A window cleaning robot sprays from two tanks. Design the tub of the right one; a separate lid closes it. Datum: robot centre on the glass, x forward, y left, z outward, in mm.

- Hold 42 ml of cleaning fluid, besides 2 ml taken up by a felt and a wick tube.
- The open rim lies at z 47.4 and hangs from two screws of 2.9 mm at (72, −45) and (57, −91).
- The wick tube enters along the spray direction (0.616, 0.682, −0.394), through (104.6, −60.2, 35.2). Its grommet needs a 12 mm hole in a flat face square to that line, 1.6 thick, with 14 mm of flat outside.
- The nozzle's body, up to 21 mm across, ends 5.7 mm in front of that face, where it is 19.8 mm across.
- Room: x 52 to 115, y −108 to −40, above supports at z 24.4, which stand at (93, −67) and (93, −86). Keep clear of 11 mm posts at (85, −37) and (52, −103).
- A thumb presses on the lid above. Make 40,000 a year.

The grommet sets the wall: 1.6 mm at the port, so 1.6 mm throughout. ABS moulds well at that thickness and can be welded to a lid of the same plastic.

The tub is 49.5 x 54 mm at the rim and 22.9 mm deep, with 1.5° of draft so that it leaves the core. The front inner corner is cut off by a plane square to the wick tube, which gives the grommet its flat face and leaves room for the nozzle. The cut stops at z 42.6. Above it the tub keeps its full outline as a tray, so the rim stays a plain rectangle for the lid.

Inside, 45.7 x 50.2 x 21.3 mm on average is 48.9 ml. The cut corner and the radii take 2.6 ml, which leaves about 46 ml for the fluid, felt and tube.

Two lugs, 2 mm thick, reach out to the screws. The floor is at z 24.5, 0.1 mm above the supports, so they take the thumb's push instead of the lugs.

The model, in build123d:

```python
"""Right tank."""

from math import cos, radians, sin, tan
from build123d import *

CUT = Mode.SUBTRACT
BASE = (Align.CENTER, Align.CENTER, Align.MIN)
DRAFT, FINE_DRAFT = 1, 0.6
WALL = 2
THIN = 1.6
INSIDE_R = 0.8
OUTSIDE_R = INSIDE_R + THIN
CLEAR = 3.3
TANK_X, TANK_Y, TANK_LOW, TANK_TRAY, TANK_RIM, TANK_R = (62, 111.5), (50, 104), 24.5, 42.6, 47.4, 4
TANK_DRAFT = 1.5
TANK_LUGS = [(72, 45), (57, 91)]
INSERT_FACE = 121.2
NOZZLE_Y = 44.2
NOZZLE_Z = 24.6
NOZZLE_SLANT = 52
NOZZLE_DIP = 30
NOZZLE_SHIFT = 2.4  # both nozzles sit this far to the left
PORT_DEPTH = 27
PORT_D = 12


def level(z):
    return Plane.XY.offset(z)


def polar(r, angle):
    return r * cos(radians(angle)), r * sin(radians(angle))


def lean(height, draft=DRAFT):
    return abs(height) * tan(radians(draft))


def posts(points, d, z0, z1, draft=FINE_DRAFT, mode=Mode.ADD):
    """Round posts of diameter d at z0, which narrow toward z1."""
    ends = (d / 2, d / 2 - lean(z1 - z0, draft))
    with Locations(*[(x, y, min(z0, z1)) for x, y in points]):
        if draft:
            Cone(*(ends if z1 > z0 else ends[::-1]), abs(z1 - z0), align=BASE, mode=mode)
        else:
            Cylinder(d / 2, abs(z1 - z0), align=BASE, mode=mode)


def holes(points, d, z0, z1, draft=0):
    posts(points, d, z0, z1, draft, CUT)


def between(xs, ys, radius=0, mode=Mode.ADD):
    """A rectangle from one x to the other and one y to the other."""
    with Locations((sum(xs) / 2, sum(ys) / 2)):
        if radius:
            RectangleRounded(abs(xs[1] - xs[0]), abs(ys[1] - ys[0]), radius, mode=mode)
        else:
            Rectangle(abs(xs[1] - xs[0]), abs(ys[1] - ys[0]), mode=mode)


def roots(part, z):
    """The inside corners where walls, ribs and bosses rise from a face that lies in the level z."""
    floors = part.faces().filter_by(Plane.XY).filter_by_position(Axis.Z, z - 0.01, z + 0.01)
    return ShapeList(edge for floor in floors for edge in floor.edges()
                     if part.is_inside(edge @ 0.5 + (floor.normal_at() + (edge % 0.5).cross(floor.normal_at())) * 0.05))


def jet(side):
    """The way a nozzle sprays: forward, inward and toward the glass."""
    forward, aside = polar(1, NOZZLE_SLANT)
    inward, down = polar(aside, NOZZLE_DIP)
    return Vector(forward, -side * inward, -down)


def nozzle(side, depth=0):
    """A plane across the nozzle's bore, so far behind the robot's front wall, with x toward the robot's side."""
    out = Vector(0, side, 0)
    return Plane(Vector(INSERT_FACE, side * NOZZLE_Y + NOZZLE_SHIFT, NOZZLE_Z) - jet(side) * depth, x_dir=out - jet(side) * out.dot(jet(side)), z_dir=jet(side))


def tank_body(side, inset=0.0):
    """A tank's outside, or with an inset its room; the corner behind the nozzle is cut off square to the jet, up to a tray under the lid."""
    with BuildPart() as corner:
        with BuildSketch(level(TANK_TRAY + inset)):
            between((TANK_X[0] - 20, TANK_X[1] + 20), (side * (TANK_Y[0] - 20), side * (TANK_Y[1] + 20)))
        extrude(amount=TANK_LOW - TANK_TRAY - 5)
        split(bisect_by=nozzle(side, PORT_DEPTH + inset), keep=Keep.TOP)
        fillet(corner.edges().group_by(Axis.Z)[-1].sort_by_distance(nozzle(side, PORT_DEPTH).origin)[0], INSIDE_R + inset)
    with BuildPart() as body:
        with BuildSketch(level(TANK_RIM)):
            between((TANK_X[0] + inset, TANK_X[1] - inset), (side * (TANK_Y[0] + inset), side * (TANK_Y[1] - inset)), TANK_R - inset)
        extrude(amount=TANK_LOW + inset - TANK_RIM, taper=TANK_DRAFT)
        add(corner.part, mode=CUT)
        fillet(body.edges(Select.NEW) + body.edges().group_by(Axis.Z)[0], OUTSIDE_R - inset)
    return body.part


side = -1

lugs = [(x, side * y) for x, y in TANK_LUGS]
with BuildPart() as tub:
    add(tank_body(side))
    with BuildSketch(level(TANK_RIM)):
        for (x, y), (dx, dy) in zip(lugs, ((0, 3 * side), (3, 0))):
            SlotCenterPoint((x + dx, y + dy), (x, y), 7.6)
    extrude(amount=-WALL)
    fillet(roots(tub.part, TANK_RIM - WALL), INSIDE_R)
    add(tank_body(side, THIN), mode=CUT)
    holes(lugs, CLEAR, TANK_RIM - WALL, TANK_RIM)
    with BuildSketch(nozzle(side, PORT_DEPTH)):
        Circle(PORT_D / 2)
    extrude(amount=-THIN, mode=CUT)

result = tub.part
```
